- Lies under a mower's blade and passes the centre bolt's clamping force into it.
- Datum: the blade's underside on its axis.
- Bolt: M10, from below, with a spring washer 20 mm across; allow 15 kN.
- Above the 3 mm blade, a flange 60 mm across supports it, but with an opening of 21 mm in the middle.
- Two 3 mm shear pins, opposite each other at a radius of 22 mm, stick 3 mm out of the blade's underside. They must shear between flange and blade only.
- Spins at 3,000 rpm in wet grass, as low as 30 mm over the ground.
- Handled at each blade change. 300 a year.

The bolt's spring washer is smaller than the opening above the blade, so without help the clamping force would dish the thin blade into it. A stiff disc carries the force outward onto the flange.

At 4 mm thick, the shear round the 20 mm spring washer is 15,000 / (π × 20 × 4) = 60 MPa, which suits S235. Four millimetres also hides the pins' 3 mm tips from stones.

The disc is 56 mm across, just inside the flange, and leaves nearly 4 mm of steel outside the pin holes. Those are 4.5 mm for 3 mm pins, so the washer stands 0.75 mm clear of them and adds no second shear plane as they start to give. The centre hole is 10.5.

It is laser cut, which places all three holes in one go. Round and symmetrical, it keeps the blade's balance. Tumbling takes the edges off for the hands, and zinc keeps it from rusting.

The part in build123d (millimetres):

```python
"""Blade washer. It stands on z = 0; its top, at z = 4, meets the blade's underside."""

from build123d import *

DRIVE_PIN_X = 22
BLADE_WASHER_D, BLADE_WASHER_T = 56, 4
CLEAR = {4: 4.5, 5: 5.5, 6: 6.6, 8: 9, 10: 10.5, 12: 13, 16: 16.3}  # clearance holes
SIDES = (-1, 1)
UP = (Align.CENTER, Align.CENTER, Align.MIN)


def discs(d, centres, plane=Plane.XY):
    with BuildSketch(plane) as sketch:
        with Locations(*centres):
            Circle(d / 2)
    return sketch.sketch


def pierce(d, centres, t, plane=Plane.XY):
    """Round holes through a sheet that lies on the plane."""
    extrude(discs(d, centres, plane), t, mode=Mode.SUBTRACT)


with BuildPart() as washer:
    Cylinder(BLADE_WASHER_D / 2, BLADE_WASHER_T, align=UP)
    Hole(CLEAR[10] / 2)
    pierce(CLEAR[4], [(s * DRIVE_PIN_X, 0) for s in SIDES], BLADE_WASHER_T)  # for the pins' tips

result = washer.part
```
